A narrow seat has a central backbone tube with short arms on both sides, four a side, 120 mm apart. This is the arm; all eight should be the same piece.

Datum: the backbone's side face, measured outward.

- The arm is welded to the backbone, which is 40 mm high. Their tops are flush.
- A 12 mm plywood board lies on the arms and reaches 126.5 mm out. The arms must end at least 30 mm inside its edge.
- At 37.5 mm an M6 button screw, with a 10.5 mm head, comes from below into a nut in the board. It is 12 mm long.
- At 70.5 mm a 19 mm round rail passes through all four arms, its axis 12.5 mm below the board.
- Load: a 100 kg user sitting to one side, on two arms.
- Sixteen a year, used indoors.

A cantilever with 490 N at its tip needs little: 490 N x 87.5 mm = 43 N m at the weld. Square tube 25 x 25 x 2 in stainless 304 takes that at 34 MPa.

The rail sets the 25 mm height. Its 19.2 mm hole, drilled crosswise at mid-height, leaves 2.9 mm above and below, so the upper and lower walls stay whole.

A 12 mm screw can't reach through the tube from below. The lower wall therefore has a 12 mm hole that lets the head pass, and the head bears on the upper wall through a 6.6 mm hole.

Each arm is sawn square to 87.5 mm, which ends it 39 mm inside the board's edge. All eight are drilled alike, though only the front and rear pairs take screws.

The model, in build123d:

```python
"""Seat arm. Along x from the backbone's side face; z is up, from the tube's axis."""

import math
from build123d import *

def sin(degrees):
    return math.sin(math.radians(degrees))


def cos(degrees):
    return math.cos(math.radians(degrees))


CLEARANCE = {3: 3.4, 4: 4.5, 5: 5.5, 6: 6.6, 8: 9, 10: 11}
TUBE, TUBE_WALL, TUBE_R = 25, 2, 2
SEAT_BAR_END = 100
SEAT_RAIL_X = 83
SEAT_RAIL_D = 19
SEAT_SCREW_X = 50
DOWN = (Align.CENTER, Align.CENTER, Align.MAX)


def square_tube(length, start=0.0, end=0.0, size=TUBE, wall=TUBE_WALL, depth=None):
    """Tube along x from 0, its ends mitred by start and end degrees; depth: along y, if it is oblong."""
    with BuildPart() as tube:
        with BuildSketch(Plane.YZ.offset(-2 * size)):
            RectangleRounded(depth or size, size, TUBE_R)
            Rectangle((depth or size) - 2 * wall, size - 2 * wall, mode=Mode.SUBTRACT)
        extrude(amount=length + 4 * size)
        split(bisect_by=Plane((0, 0, 0), z_dir=(cos(start), -sin(start), 0)))
        split(bisect_by=Plane((length, 0, 0), z_dir=(-cos(end), sin(end), 0)))
    return tube.part


SEAT_SCREW_WAY, SEAT_RAIL_HOLE = 12, SEAT_RAIL_D + 0.2

with BuildPart() as bar:
    add(square_tube(SEAT_BAR_END - TUBE / 2))
    with Locations((SEAT_SCREW_X - TUBE / 2, 0)):
        Hole(CLEARANCE[6] / 2)
        Cylinder(SEAT_SCREW_WAY / 2, TUBE, align=DOWN, mode=Mode.SUBTRACT)  # the screw goes in here and bears on the upper wall
    with Locations(Location((SEAT_RAIL_X - TUBE / 2, 0, 0), (90, 0, 0))):
        Hole(SEAT_RAIL_HOLE / 2)

result = bar.part
```
